- The star point of a 400 V transformer: it joins three upright copper bars and offers the site its neutral terminal.
- Datum: the middle upright bar, x = 0, and the joints' centre height.
- Upright bars: 80 mm wide, at x = 0 and ±435, each with four 13.5 mm holes on 40 × 40 mm for M10 bolts. Coils may stand up to 3 mm out of place.
- Two insulators, 40 mm in diameter with M10 threads, carry it at x = ±330 on its front.
- The site's neutral busbar is 80 mm wide, with four 13.5 mm holes on 40 × 40 mm; it lands anywhere free between the left and middle joints.
- Current: up to 909 A.
- Indoor air; joints are checked yearly.
- 500 a year.

All the joints lie in one plane and one line, so a straight flat bar is enough. I saw copper flat, 80 × 8 mm, to 950 mm, which ends flush with the outer upright bars. It carries 1.4 A/mm² at full neutral current.

Every hole is 13.5 mm. For the site's terminal that is the standard size. At the star joints an M10 bolt then has play in both bars, and lets each coil stand 3.5 mm out of place without forcing the bar. One drill does all 18 holes.

The site's pad is centred at x = −148. Its edge is 68 mm from the middle joint, and it is well clear of the left insulator, so both bars can be bolted up without getting in each other's way.

The bar is tinned all over, which keeps the bolted faces from oxidising. The long edges are rounded to 2 mm.

CAD program (CadQuery, mm):

```python
"""Neutral bar, drawn lying flat: x = 0 is the middle joint, y leads up from the joints' centre height, and z leads to the front."""

import cadquery as cq

LIMB_PITCH = 435
LIMBS = (-LIMB_PITCH, 0, LIMB_PITCH)
BAR_W = 80
BAR_T = 8
BAR_EDGE_R = 2  # on the four long edges
BAR_HOLE, BAR_HOLE_PITCH = 13.5, 40  # standard bar end 80; round the M10 star bolts these holes let each coil stand 3.5 off
NEUTRAL_PAD_X = -148
TAB_X = 330

pad_holes = [
    (x + dx, dy)
    for x in (*LIMBS, NEUTRAL_PAD_X)
    for dx in (-BAR_HOLE_PITCH / 2, BAR_HOLE_PITCH / 2)
    for dy in (-BAR_HOLE_PITCH / 2, BAR_HOLE_PITCH / 2)
]
tab_holes = [(-TAB_X, 0), (TAB_X, 0)]

bar = (
    cq.Workplane("XY")
    .box(2 * LIMB_PITCH + BAR_W, BAR_W, BAR_T)
    .edges("|X")
    .fillet(BAR_EDGE_R)
    .faces(">Z")
    .workplane(origin=(0, 0, 0))
    .pushPoints(pad_holes + tab_holes)
    .hole(BAR_HOLE)
)

result = bar
```
